- Outer half of a tube box worn on the back of the wrist, part of a therapy glove. It must stop a 20 N tug on the hose from reaching the fingers.
- Datum: centre of the joint plane with the inner half; y points to the fingers.
- The inner half has an outline of 60 x 42 mm with R4 corners.
- Five soft tubes, 5.5 mm outside and 3 mm bore, lie side by side in the joint plane at 7 mm pitch. They enter at one 60 mm side and leave at the other, and must stay open for air.
- Screws come through the inner half at x = ±24, y = -3.5 and 13. They are 2.2 mm tapping screws reaching 3 mm past the joint plane. Round each, the inner half has a recess 5 mm wide and 1.5 mm deep.
- At most 10 mm may stand above the joint plane on the outside. Sleeves brush over it, and it is in full view.
- 20,000 a year.

Gripping the tubes is the main task. Both end walls have half-round notches for a 5 mm circle, so each 5.5 mm tube is squeezed by 0.5 mm at two places while its bore stays open. How much tug that holds needs a test.

The cover is a shallow ABS tray, 7 mm high with 1.6 mm walls. Its outer edge is rounded by 2.4 mm so that sleeves slide over it. Injection moulding gives the visible face its gloss from a polished cavity, and all inner features draw in one direction. The boss walls are 1.7 mm thick at the foot, on a 1.6 mm floor that allows them about 1 mm, so plain bosses would show as four sink marks on that face. Each boss foot therefore has a groove round it, 0.9 mm wide and 0.5 mm deep, which leaves 1.1 mm of floor, and its pilot hole goes 0.4 mm into the floor, which leaves 1.2 mm. The largest ball that fits into the plastic at a foot measures floor + wall² / (4 x floor): 1.15 + 1.7² / 4.6 = 1.8 mm, the same as under a 1 mm wall on the full floor (1.6 + 1² / 6.4). With plain bosses it would be 2.1 mm. If trial mouldings still show marks, the face must have a fine texture instead of gloss.

Four bosses, 4.8 mm wide, stand 1.5 mm above the joint plane and enter the inner half's recesses with 0.1 mm of play a side. They line up the notches before the screws are driven. They also lengthen the thread: a screw that ends 3 mm below the joint goes 4.5 mm into its boss. Less the 0.4 mm lead-in and a point of nearly 2 mm, it holds with a little over 2 mm of full thread; without the extra 1.5 mm that would be under 1 mm. The bosses sit outside the tube row, so nothing crosses the air lines.

The part in CadQuery (millimetres):

```python
"""Wrist cover. The joint plane is Z = 0 and Z points to the wrist, so the outside faces down."""

import math
import cadquery as cq

DRAFT = 1
FINE_DRAFT = 0.6
DIGITS = ("thumb", "index", "middle", "ring", "little")
HOSE_D = 5.5
AIR_PITCH = 7
HOSE_PINCH = 0.5
WRIST_BOX = (60, 42, 14)
WRIST_WALL = 1.6
WRIST_CORNER = 4
WRIST_SCREWS = (24, (-3.5, 13))
SMALL_BOSS_D = 4.8
SMALL_PILOT = 1.75
FOOT_GROOVE = (6.8, 0.5)  # round each boss, against sink marks: outer diameter, depth


def lean(height, draft=DRAFT):
    return abs(height) * math.tan(math.radians(draft))


def cone(d0, d1, z0, z1):
    """A round pin along Z, d0 across at z0 and d1 at z1."""
    return (
        cq.Workplane("XZ")
        .polyline([(0, z0), (d0 / 2, z0), (d1 / 2, z1), (0, z1)])
        .close()
        .revolve(360, (0, 0, 0), (0, 1, 0))
    )


def post(d, root, end):
    """A drafted post or core pin, d across at its free end."""
    return cone(d + 2 * lean(end - root, FINE_DRAFT), d, root, end)


def boss(root, end, d, pilot, depth=20):
    """A screw boss with its cored pilot hole and a lead-in."""
    depth = min(depth, end - root - 0.5)
    return (
        post(d, root, end)
        .cut(cone(pilot, pilot - 2 * lean(depth, FINE_DRAFT), end, end - depth))
        .cut(cone(pilot + 0.7, pilot - 0.1, end, end - 0.4))
    )


def tray(size, corner, root, end, inset, edge):
    """A drafted block with round corners, of that size at root; edge rounds its far face, the lower one."""

    def outline(z, inset):
        return (
            cq.Sketch()
            .rect(size[0] - 2 * inset, size[1] - 2 * inset)
            .vertices()
            .fillet(corner - inset)
            .moved(cq.Location((0, 0, z)))
        )

    return (
        cq.Workplane("XY")
        .placeSketch(outline(root, inset), outline(end, inset + lean(end - root)))
        .loft(ruled=True)
        .faces("<Z")
        .edges()
        .fillet(edge)
    )


def row(count, pitch):
    return [pitch * (k - (count - 1) / 2) for k in range(count)]


AIR_ROW = [(x, 0) for x in row(len(DIGITS), AIR_PITCH)]
WRIST_HALF = WRIST_BOX[2] / 2
GROOVE_Z = WRIST_WALL - WRIST_HALF - FOOT_GROOVE[1]
WRIST_BOSSES = [(side * WRIST_SCREWS[0], y) for side in (-1, 1) for y in WRIST_SCREWS[1]]


def tube_notches():
    """The end walls close round the five tubes and pinch them, to keep a pull on the hose from the fingers."""
    return (
        cq.Workplane("XZ")
        .pushPoints(AIR_ROW)
        .circle((HOSE_D - HOSE_PINCH) / 2)
        .extrude(WRIST_BOX[1], both=True)
    )


def wrist_shell(inset, past=0):
    """The outer half box, less inset all round."""
    return tray(WRIST_BOX, WRIST_CORNER, past, inset - WRIST_HALF, inset, 2.4 - inset)


cover = wrist_shell(0).cut(wrist_shell(WRIST_WALL, 1))

groove = post(FOOT_GROOVE[0], 0, GROOVE_Z)
screw_boss = boss(GROOVE_Z - 0.4, 1.5, SMALL_BOSS_D, SMALL_PILOT)  # stands in the groove; its pilot hole runs into the floor
for x, y in WRIST_BOSSES:
    cover = cover.cut(groove.translate((x, y, 0))).union(screw_boss.translate((x, y, 0)))

result = cover.cut(tube_notches())
```
